Close the outer end of a cart's axle bearing and keep its grease in and metal dust out.

The datum is the housing's machined front face, about 199 mm across, with a 140 mm bore and six M8 threads on a 177 mm circle. The bearing's outer ring lies 14 mm inside that face. At two of the four places a 3 mm ring (128 to 139.6 mm) lies on it, and the cap must hold that ring with 0.3 mm of play. At the other two there is no ring, and the bearing may float outward until it meets the cap.

The axle's end turns inside: a 96 mm plate just below the datum, and screw heads that reach 6.9 mm above it within a 70 mm circle. They move out with the float.

Wheel flanges push outward with up to 7 kN. One cap for all places, 480 a year.

One shape serves both places if its spigot reaches 10.7 mm into the bore: 0.3 mm short of the ring where there is one, and 3.3 mm short of the bearing where there is none.

At full float the screw heads come to 10.2 mm above the datum. The hollow's floor is at 13 mm, which leaves 2.8 mm. Over it stands a 158 mm boss, 28 mm high, so the roof is 15 mm thick.

The hollow is 124 mm wide at the mouth, which leaves the spigot a rim that overlaps the ring. Under 7 kN that contact sees under 4 MPa. Grey iron is ample, and sand casting forms hollow, boss and draft in one piece at 480 a year.

The seat, the 139.9 mm spigot with its end face, and the flange's edge are turned. Six counterbores sink the M8 heads into the 14 mm flange.

The model, in FreeCAD:

```python
"""Bearing cap."""

import math
import FreeCAD as App
import Part
from FreeCAD import Vector

PLAY = 0.1
LEAD_IN = 1
END_PLAY = 0.3  # so that the cap doesn't pinch the bearing
BEARING_AT = 815
BEARING_D = 140
BEARING_W = 33
FLOAT = 3
HOUSING_AT = 850
HOUSING_FRONT = 12
CAP_D, CAP_T, CAP_BOSS_D, CAP_H, CAP_ROOM_D, CAP_ROOM, CAP_ROUND, CAP_BOLTS, CAP_SINK = 196, 14, 158, 28, 124, 13, 8, 177, 8.5
CAST_R = 4
CLEAR = {3: 3.4, 4: 4.5, 5: 5.5, 6: 6.6, 8: 9, 10: 11, 12: 13.5, 16: 17}


def polar(r, angle, x=0):
    return x + r * math.cos(math.radians(angle)), r * math.sin(math.radians(angle))


CAP_HOLES = [polar(CAP_BOLTS / 2, 30 + 60 * n) for n in range(6)]


def section(*corners):
    """Half the section of a round piece, from (diameter, z) corners."""
    points = [Vector(d / 2, 0, z) for d, z in corners]
    return Part.Face(Part.makePolygon(points + points[:1]))


def rims(shape, *circles):
    """The circular edges with these (diameter, z)."""
    return [e for e in shape.Edges if isinstance(e.Curve, Part.Circle)
            and any(abs(2 * e.Curve.Radius - d) < 0.005 and abs(e.Curve.Center.z - z) < 0.005 for d, z in circles)]


def cap_blank(stock=0):
    """The bearing cap without its chamfers and holes: as turned, or as cast if stock is given for the turned faces. z = 0 is the turned face that lies on the housing."""
    spigot, taper = BEARING_AT + BEARING_W + FLOAT + END_PLAY - HOUSING_AT - HOUSING_FRONT - stock, 2
    half = section((0, CAP_ROOM), (CAP_ROOM_D - 2 * taper, CAP_ROOM), (CAP_ROOM_D, spigot + stock), *[(CAP_ROOM_D + stock / 6, spigot)] * bool(stock),
                   (BEARING_D - PLAY + 2 * stock, spigot), (BEARING_D - PLAY + 2.5 * stock, -stock), (CAP_D + 2 * stock, -stock), (CAP_D + 2.5 * stock, CAP_T),
                   (CAP_BOSS_D + taper, CAP_T), (CAP_BOSS_D, CAP_H), (0, CAP_H))
    cap = half.revolve(Vector(0, 0, 0), Vector(0, 0, 1), 360)
    cap = cap.makeFillet(CAP_ROUND, rims(cap, (CAP_BOSS_D, CAP_H)))
    return cap.makeFillet(CAST_R - 1, rims(cap, (CAP_ROOM_D - 2 * taper, CAP_ROOM), (CAP_BOSS_D + taper, CAP_T)))


cap = cap_blank()
bottom = min(v.Z for v in cap.Vertexes)
cap = cap.makeChamfer(LEAD_IN, rims(cap, (BEARING_D - PLAY, bottom), (CAP_D, 0), (CAP_D, CAP_T)))
for x, y in CAP_HOLES:
    cap = cap.cut(Part.makeCylinder(CLEAR[8] / 2, CAP_T, Vector(x, y, -1)))
    # the sink also cuts into the round at the foot of the boss
    cap = cap.cut(Part.makeCylinder(14 / 2, CAP_H, Vector(x, y, CAP_T - CAP_SINK)))

result = cap
Part.show(result)
```
